This wheel takes the motor's drive to the input of a hollow reducer that swings a robot's turret.

Datum: the wheel's seat on the reducer input, heights upward.

1. The seat is 98 mm across, with a pilot of 71.98 mm standing 8 mm high and six M6 threads, 12 mm deep, on an 86 mm circle.
2. The pinion has 25 teeth, module 2, pressure angle 20°. Its axis is 114 mm away and its teeth run from −2 to +22 mm.
3. The pair needs 0.2 mm of backlash, half of it from this wheel.
4. Peak torque at the wheel is 68 N m, in both directions, at up to 675 rpm.
5. A lid closes the room at +32 mm. The room is greased.

The motor's mounting fixes the centre distance, so the teeth must run true to the pilot. We need 300 a year.

A 114 mm centre distance at module 2 makes 114 teeth in all, so this wheel has 89. At peak torque the tooth force is 68 / 0.089 = 760 N. Over a 20 mm face the bending stress is about 760 / (20 × 2 × 0.44) = 43 MPa.

That is low enough for 42CrMo4 bar bought tempered. The wheel is turned, drilled, and hobbed without a later quench, which would distort the teeth.

The 20 mm rim lies wholly within the pinion's 24 mm, with 2 mm over at each side. Inside it, a 150 mm recess leaves a 10 mm web. M6 cap heads stand 6 mm on that web and stay below the rim.

The bore is 72 mm, only 0.02 mm over the pilot, because its play shifts the tooth mesh. Six 6.6 mm holes on 86 mm take the screws. Each tooth is thinned by 0.1 mm for the wheel's share of the backlash.

The model, in CadQuery:

```python
"""A1 gear wheel."""

import math
import cadquery as cq

GEAR_MODULE = 2
WHEEL_TEETH = 89
BACKLASH = 0.1
WIDTH = 20
WEB = 10
BORE = 72
RECESS = 150
EDGE = 0.5


def flank(module, teeth, backlash, over):
    """(radius, half angle) of a 20 degree involute tooth at its root, at its base circle or 0.2 above the root if that is higher, at its middle, and a little over its tip."""
    pitch, pressure = module * teeth / 2, math.radians(20)
    base, root, tip = pitch * math.cos(pressure), pitch - 1.25 * module, pitch + module + over
    half = (math.pi * module / 2 - backlash) / (2 * pitch) + math.tan(pressure) - pressure
    low = max(base, root + 0.2)
    return [(r, half - math.tan(a := math.acos(min(1, base / r))) + a) for r in (root, low, (low + tip) / 2, tip)]


def toothed(face, teeth, side):
    """The outline of a wheel from one flank, with a tooth on +x."""
    for k in range(teeth):
        middle = 2 * math.pi * k / teeth
        rise, fall = (
            [(r * math.cos(middle + s * a), r * math.sin(middle + s * a)) for r, a in side] for s in (-1, 1)
        )
        face = face.lineTo(*rise[0]) if k else face.moveTo(*rise[0])
        face = (
            face.lineTo(*rise[1])
            .threePointArc(rise[2], rise[3])
            .lineTo(*fall[3])
            .threePointArc(fall[2], fall[1])
            .lineTo(*fall[0])
        )
    return face.close()


outside = GEAR_MODULE * (WHEEL_TEETH + 2) / 2
section = [
    (outside - EDGE, 0),
    (outside, EDGE),
    (outside, WIDTH - EDGE),
    (outside - EDGE, WIDTH),
    (RECESS / 2 + EDGE, WIDTH),
    (RECESS / 2, WIDTH - EDGE),
    (RECESS / 2, WEB),
    (BORE / 2 + EDGE, WEB),
    (BORE / 2, WEB - EDGE),
    (BORE / 2, EDGE),
    (BORE / 2 + EDGE, 0),
]

teeth = toothed(
    cq.Workplane("XY", origin=(0, 0, -1)),
    WHEEL_TEETH,
    flank(GEAR_MODULE, WHEEL_TEETH, BACKLASH, 0.3),
).extrude(WIDTH + 2)

wheel = (
    cq.Workplane("XZ")
    .polyline(section)
    .close()
    .revolve(360, (0, 0, 0), (0, 1, 0))
    .intersect(teeth)
    .copyWorkplane(cq.Workplane("XY", origin=(0, 0, WEB)))
    .polarArray(86 / 2, 0, 360, 6)
    .hole(6.6)
)

result = wheel
```
